Fitters short a current transformer's output with a push-on link before they touch the meter wires. This part gives the link its place on each terminal.

- It lies on a brass terminal, 10 mm square, with a central spigot 5.4 in diameter and 0.7 high. An M4 screw passes through the middle.
- A wire clamp 9.5 mm square presses the meter wire down on it.
- Plastic barriers 10.3 mm apart stand on both sides of the terminal.
- The link has IEC 61210 receptacles for 6.3 x 0.8, up to 21 long, pushed on from behind. A cover's inner wall is 26.5 mm behind the screw's axis.
- The path from link to terminal must stay closed with the screw loose or out.
- 80 N pull when the link comes off; 6 A continuous.
- Quantity: 12,000 a year.

The standard fixes the blade at 6.3 x 0.8 mm, so the whole part is a flat stamping in 0.8 mm brass, C260, tumbled to round its edges and tinned.

The eye is 10 x 10 mm, the size of the terminal, and sits between the barriers, which keep it from turning. Its 5.6 mm hole fits over the spigot. The eye is soldered down, so the link stays connected without the screw. The soldered area is about 75 mm², and 80 N gives 1.1 MPa in shear.

The blade runs 8 mm back from the eye. A 21 mm receptacle pushed right up to the eye ends 26 mm from the screw's axis, just inside the cover. The tip's corners are cut back 1 mm to lead the receptacle on, and a 1.7 mm hole, 4.5 from the tip, takes its detent. That hole leaves the weakest section outside the soldered eye: 80 / (4.6 x 0.8) = 22 MPa.

The part in build123d (millimetres):

```python
"""Tab."""

from build123d import *

ANVIL = 10
TAB_HOLE = 5.6
TAB_W, TAB_T, TAB_L, TAB_LEAD, DETENT_D, DETENT_AT = 6.3, 0.8, 8, 1, 1.7, 4.5  # IEC 61210 tab 6.3 x 0.8
TAB_REACH = ANVIL / 2 + TAB_L


def tab_outline():
    """Corners of the eye, its shoulders and the blade, each with its radius."""
    eye, blade = ANVIL / 2, TAB_W / 2
    right = [(eye, -eye, TAB_T / 2), (eye, eye, TAB_T / 2), (blade, eye, TAB_T / 2), (blade, TAB_REACH - TAB_LEAD, TAB_T), (blade - TAB_LEAD, TAB_REACH, TAB_T)]
    return right + [(-x, y, radius) for x, y, radius in reversed(right)]


with BuildPart() as part:
    with BuildSketch() as flat:
        Polygon([corner[:2] for corner in tab_outline()], align=None)
        for x, y, radius in tab_outline():
            fillet(flat.vertices().sort_by_distance((x, y))[0], radius)
        Circle(TAB_HOLE / 2, mode=Mode.SUBTRACT)
        with Locations((0, TAB_REACH - DETENT_AT)):
            Circle(DETENT_D / 2, mode=Mode.SUBTRACT)
    extrude(amount=TAB_T)

result = part.part
```
